- Top and long sides of a two-joystick hand control for a classroom robot.
- Datum: middle of the box on its underside; z up, +y away from the user.
- Joysticks: centred at (±21, −4), each hung from the lid's inner face at z = 22 by four M2 posts at ±10.5 and ±20.5 mm from its centre.
- Each stick has a dome of 14.5 mm radius about a pivot at z = 17, and tilts 23° every way.
- Tray: closes the bottom and both ends, 92 mm long, 53.4 mm wide and 22 mm high. It takes M2 countersunk screws at (±43, ±19).
- Blank: a nylon M2 bolt, with a nut inside, plugs a hole at (−37.5, −24).
- Leads: leave through a soft sleeve, 7 mm outside, in the far side at x = 11, z = 15. The sleeve should hold by its own squeeze. A cable tie round it, just inside the lid, stops it when the leads are tugged.
- Held in two hands, indoors.
- 1,000 a year.

A box that is open at both ends and underneath is a channel, so the lid is a sawn length of extruded 6063-T6. The section is 58 × 24 mm with 2 mm walls, cut at 92 mm. Inside it is 54 mm wide, 0.3 mm clear of the tray on each side. Two shallow grooves run along each side.

The mill then bores and drills it. The stick holes are 28.5 mm. Where the dome passes the lid's inner face it is 27.2 mm across, so about 0.6 mm stays free all round. The dome is centred on the pivot, so it does not touch the hole's edge as the stick tilts.

Eight 2.4 mm holes take the post screws and four countersunk ones the tray screws, flush with the top. The sleeve's hole is 6.7 mm and grips the 7 mm sleeve. One more 2.4 mm hole, near a front corner, takes the nylon bolt.

Palms and thumbs rest on the sawn ends and the rims of the stick holes, which saw and mill leave sharp enough to cut. So 0.3 mm is taken off the edges of both ends and off the holes' upper rims. The lower rims stay as bored, and so does the dome's 0.6 mm of room there.

The model, in build123d:

```python
"""Box lid."""

from build123d import *

M2_HOLE = 2.4
BOX_L = 92
BOX_W = 58
BOX_H = 24
LID_T = 2
LID_GROOVES, GROOVE_W, GROOVE_DEPTH = (8, 16), 1, 0.4
LID_SCREWS = [(a * 43, b * 19) for a in (-1, 1) for b in (-1, 1)]
LID_SCREW_HEAD = 4.5
STICKS, STICK_HOLE = [(-21, -4), (21, -4)], 28.5
STICK_POSTS = [(a * 10.5, b * 20.5) for a in (-1, 1) for b in (-1, 1)]
BLANK_AT = (-37.5, -24)
SLEEVE_AT = (11, 15)
SLEEVE_HOLE = 6.7
LID_EDGE = 0.3  # taken off where palms and thumbs rest
ON_FACE = (Align.CENTER, Align.CENTER, Align.MIN)


def rounds(spots, d, z0, z1, mode=Mode.ADD):
    with Locations(*[(x, y, z0) for x, y in spots]):
        Cylinder(d / 2, z1 - z0, align=ON_FACE, mode=mode)


def shifted(spots, by):
    return [(x + by[0], y + by[1]) for x, y in spots]


def lid_section():
    """The lid's extruded channel, open downward, with two grooves along each side."""
    with BuildSketch() as section:
        Rectangle(BOX_W, BOX_H, align=(Align.CENTER, Align.MIN))
        chamfer(section.vertices().group_by(Axis.Y)[-1], 0.6)
        Rectangle(BOX_W - 2 * LID_T, BOX_H - LID_T, align=(Align.CENTER, Align.MIN), mode=Mode.SUBTRACT)
        with Locations(*[(s * BOX_W / 2, z) for s in (-1, 1) for z in LID_GROOVES]):
            Rectangle(2 * GROOVE_DEPTH, GROOVE_W, mode=Mode.SUBTRACT)
    return section.sketch


LID_POSTS = [p for at in STICKS for p in shifted(STICK_POSTS, at)]

with BuildPart() as lid:
    extrude(Plane.YZ * lid_section(), BOX_L / 2, both=True)
    rounds(STICKS, STICK_HOLE, BOX_H - LID_T, BOX_H, Mode.SUBTRACT)
    rims, along = lid.edges().filter_by(GeomType.CIRCLE).group_by(Axis.Z)[-1], lid.edges().group_by(Axis.X)
    chamfer(rims + along[0] + along[-1], LID_EDGE)  # the stick holes' upper rims and both sawn ends
    rounds(LID_POSTS, M2_HOLE, BOX_H - LID_T, BOX_H, Mode.SUBTRACT)
    rounds([BLANK_AT], M2_HOLE, BOX_H - LID_T, BOX_H, Mode.SUBTRACT)
    with Locations(*[(x, y, BOX_H) for x, y in LID_SCREWS]):
        CounterSinkHole(M2_HOLE / 2, LID_SCREW_HEAD / 2, LID_T, 90)
    with BuildSketch(Plane.XZ.offset(-BOX_W / 2)):
        with Locations(SLEEVE_AT):
            Circle(SLEEVE_HOLE / 2)
    extrude(amount=LID_T, mode=Mode.SUBTRACT)

result = lid.part
```
